- Cools eight TO-220 power transistors along the edge of a motor-drive board; 20 W in all, in air up to 50 °C that a fan draws lengthwise.
- Datum: rear end of the 167 mm long board, its top face, and the line of the foot screws.
- Feet: two M3 threads from below at 8 and 159 mm, entering 6.4 mm.
- Transistors: on a flat face 3 mm inboard of the foot line, M3 holes 18 mm up, the first at 18 mm, then every 15 mm. Their bodies reach 21 mm up, and a driver must reach the screws from inboard.
- Case side: 22 mm outboard of the foot line. Two M3 screws come through it at 8 and 159 mm, 69 mm up, entering 6.5 mm, to steady the top.
- The cover is 93 mm above the board.
- 1,500 a year.

Air moves lengthwise and the section never changes, so this is a profile: 6063 aluminium, extruded, sawn to 167 mm, drilled and tapped.

- **Spine:** 6 mm thick and centred on the foot line, which puts the transistor face where the board needs it. It leaves 1.5 mm of metal outside each M3 thread in the feet.
- **Fins:** 3 mm thick, 15 mm long, at 9 mm pitch. Six stand outboard. Inboard there are only four, starting 39 mm up, which leaves the transistors and the driver free.
- **Rib:** a 6 mm rib at the top runs out to the case side and takes its two screws, so the tall sink can't rock on its feet.
- **Threads:** the transistor holes go right through and come out between two fins. The blind ones are tapped 8 mm deep in 10 mm holes.

The surface is about 0.08 m². Even at 10 W/m²K, nearly still air, 20 W warms it by only 25 K.

CAD program (FreeCAD, mm):

```python
"""Heat sink."""

import FreeCAD as App
import Part
from FreeCAD import Vector

WIDTH = 216
SHEET = 1.5
SIDE = WIDTH / 2
INSIDE = SIDE - SHEET
M3 = 3
M3_CORE = 2.5
SINK_Y, SINK_X = 84.5, (173, 324)
DRIVE = ((165, -8), (167, 100))
SINK_L, SINK_H, SPINE, FIN, FIN_L, FIN_PITCH = DRIVE[1][0], 69, 6, 3, 15, 9
DEVICE_X = [183 + 15 * i for i in range(8)]
DEVICE_Z = 18
SINK_TAP = 8
SINK_DRILL = 10


def holes(shape, places, d, depth):
    return shape.cut([Part.makeCylinder(d / 2, depth, point, direction) for point, direction in places])


def sink_profile():
    spine = Part.makeBox(SINK_L, SPINE, SINK_H, Vector(0, -SPINE / 2, 0))
    parts = []
    for y, fins in ((SPINE / 2, 7), (-SPINE / 2 - FIN_L, 4)):  # the transistors stand under the short row
        for i in range(fins):
            parts.append(Part.makeBox(SINK_L, FIN_L, FIN, Vector(0, y, SINK_H - FIN - i * FIN_PITCH)))
    # a rib braces it against the side of the chassis
    parts.append(Part.makeBox(SINK_L, INSIDE - SINK_Y + SPINE / 2, SPINE, Vector(0, -SPINE / 2, SINK_H - SPINE / 2)))
    profile = spine.multiFuse(parts).removeSplitter()
    # all the long edges but the two at the foot
    edges = [e for e in profile.Edges if e.Length > SINK_L - 0.01 and e.CenterOfMass.z > 1]
    return profile.makeFillet(1, edges)


sink = sink_profile()
devices = [(Vector(x - DRIVE[0][0], -SPINE / 2, DEVICE_Z), Vector(0, 1, 0)) for x in DEVICE_X]
sink = holes(sink, devices, M3, SPINE)
feet = [(Vector(x - DRIVE[0][0], 0, 0), Vector(0, 0, 1)) for x in SINK_X]
feet += [(Vector(x - DRIVE[0][0], INSIDE - SINK_Y, SINK_H), Vector(0, -1, 0)) for x in SINK_X]
sink = holes(sink, feet, M3, SINK_TAP)
sink = holes(sink, feet, M3_CORE, SINK_DRILL)

result = sink
Part.show(result)
```
